In the wrist of a tendon-driven robot hand, twelve strands of 0.7 mm tendon turn round a 5 mm steel rod, and this part must keep them apart and stop the rod from being drawn toward the palm with an estimated 250 N. From the rod's axis, the flat back of the palm lies 12.5 mm forward and is 80 mm wide; the side brackets stand 83 mm apart, but only 80 mm where their tabs flank the palm, up to 2.7 mm behind its back; and 4.2 mm above the axis are the ends of a spring deck and the stop line of five sliding pulleys, centred at x = 0, ±14 and ±28 mm. Tendons pass at 3.15 mm on each side of those five centres and at x = −7 and 21.5 mm, and one more runs along the palm's back at x = 28 to 31 mm. Five a year, for a dry room.

The 250 N decides the shape: a strut first, a comb second. A nose 76 mm wide and 4.6 mm high bears flat on the palm, at a mean of 250 / (76 × 4.6) = 0.7 MPa, or a little more where tendons pass. The rod pushes only 0.36 mm above the nose's lower edge, though. If the deck didn't keep the nose from tipping up, the load would crowd onto the lowest 3 × 0.36 = 1.1 mm, with a peak of 2 × 250 / (76 × 1.1) = 6 MPa. That is about a tenth of PLA's strength, so it holds for good. Behind it a 5 mm deep spine runs unbroken from bracket to bracket, and the teeth stand on that.

The rod passes through a 5.3 mm hole, whose pointed roof prints without support. Twelve slots of 1.6 mm take the tendons. They open above, behind and underneath and leave the spine whole, so a tendon can go round the rod and on toward the palm. A shallow relief in the nose lets the odd tendon by at x = 28 to 31 mm. The flat top lies on the stop line, so the pulleys land on it and the deck leans on it right above the rod. I print it solid, standing on its nose, so the layers are pressed together by the load.

The part in CadQuery (millimetres):

```python
"""Middle comb. Keeps each tendon in its place on the middle rod, and stops the sliding pulleys. Its nose is the strut between that rod and the palm's heel:
it takes the 250 N with which the tendons draw the two together, at a mean of 0.8 MPa, so that the screws between palm and brackets carry only the outside loads.
Drawn in the palm's frame, with y backward and z up: the palm's back is at y = 19, and the rod's axis at y = 31.55, z = 4.36"""

import cadquery as cq

SLIP = 0.3  # round a pin, rod or nut in a hole that is left as printed
TENDON = 0.7
PALM_ORIGIN, PALM_LEAN = (0, -44, 133), 30
FRAME_Y = (15, 19)
FRAME_HALF = 40
SPREAD_DOWEL = (28.3, 11.5)
THUMB_PIN_D = 3
SPREAD_TENDON_Y = 1.9
COLUMNS = (-29, 0, 29)
IDLER_X = 7.5
IDLER_D = 8
ROD_D = 5
ROD_Z = 121
ROD_Y = (-39, -14.5, 36)
ARM_IN = 41.5
ARM_Y = (22, 33)
SLOT = 1.6
CHANNELS = {"little": -28, "thumb": -14, "ring": 0, "middle": 14, "index": 28}
DECK_Z = (8.6, 54)
SHEAVE_GROOVE_D = 5.6
STRAND = SHEAVE_GROOVE_D / 2 + TENDON / 2
LONG_FLEXOR_X = {"index": 21.5, "thumb": -7}  # where these two pass under the middle rod
PALM = cq.Plane(cq.Location(PALM_ORIGIN, (1, 0, 0), -PALM_LEAN))

IDLER_WRAP = IDLER_D / 2 + TENDON / 2 + 0.05
FRONT_X = [c + dx for c in COLUMNS for dx in (-IDLER_X - IDLER_WRAP, -IDLER_X + IDLER_WRAP, IDLER_X + IDLER_WRAP)]  # the nine front tendons
HEEL_OVER = {"thumb in": FRONT_X[2], "spread open": 29, "spread shut": 34.5}  # three tendons that come round the palm's lower edge; the first meets the rod from higher up than the rest, so its slot bites into the nose


def along_x(corners, span):
    """Extrudes a polygon in (y, z) between two values of x."""
    return cq.Workplane("YZ", origin=(span[0], 0, 0)).polyline(corners).close().extrude(span[1] - span[0])


PIN_WRAP = THUMB_PIN_D / 2 + TENDON / 2 + 0.05

rod = PALM.toLocalCoords(cq.Vector(0, ROD_Y[1], ROD_Z))
nose, front, spine, back, top, tip = FRAME_Y[1], ARM_Y[0], 27, 36, DECK_Z[0], FRAME_HALF - 2

comb = along_x([(front, top), (front, 4), (spine - 1, 0), (back, 0), (back, top)], (-ARM_IN, ARM_IN))
comb = comb.edges("|X and <Z and >Y").fillet(3)
comb = comb.union(
    cq.Workplane("XY", origin=(0, 0, 4))
    .polyline([(-tip, nose), (tip, nose), (FRAME_HALF - SLIP, front), (SLIP - FRAME_HALF, front)])
    .close()
    .extrude(top - 4)
)

# A lying hole along x with a 45 degree roof, toward the back
r = (ROD_D + SLIP) / 2
comb = comb.cut(cq.Workplane("YZ", origin=(-ARM_IN, rod.y, rod.z)).circle(r).extrude(2 * ARM_IN))
roof_corners = [(0.7 * r, 0.7 * r), (0.7 * r, -0.7 * r), (1.2 * r, -0.2 * r), (1.2 * r, 0.2 * r)]
comb = comb.cut(along_x([(rod.y + u, rod.z + v) for u, v in roof_corners], (-ARM_IN, ARM_IN)))

for x in [*(c + side * STRAND for c in CHANNELS.values() for side in (-1, 1)), *LONG_FLEXOR_X.values()]:
    roof = 5.2 if abs(x - HEEL_OVER["thumb in"]) < SLOT else 4
    comb = comb.cut(
        along_x(
            [(nose, 0), (nose, roof), (front, roof), (spine, 3), (spine, top), (back, top), (back, 0)],
            (x - SLOT / 2, x + SLOT / 2),
        )
    )

spread = (HEEL_OVER["spread open"] - SLOT / 2, SPREAD_DOWEL[0] + PIN_WRAP + SLOT / 2)
comb = comb.cut(
    cq.Workplane("XY", origin=(spread[0], nose, 0))
    .box(spread[1] - spread[0], SPREAD_TENDON_Y + 0.2, top, centered=False)
)

result = comb
```
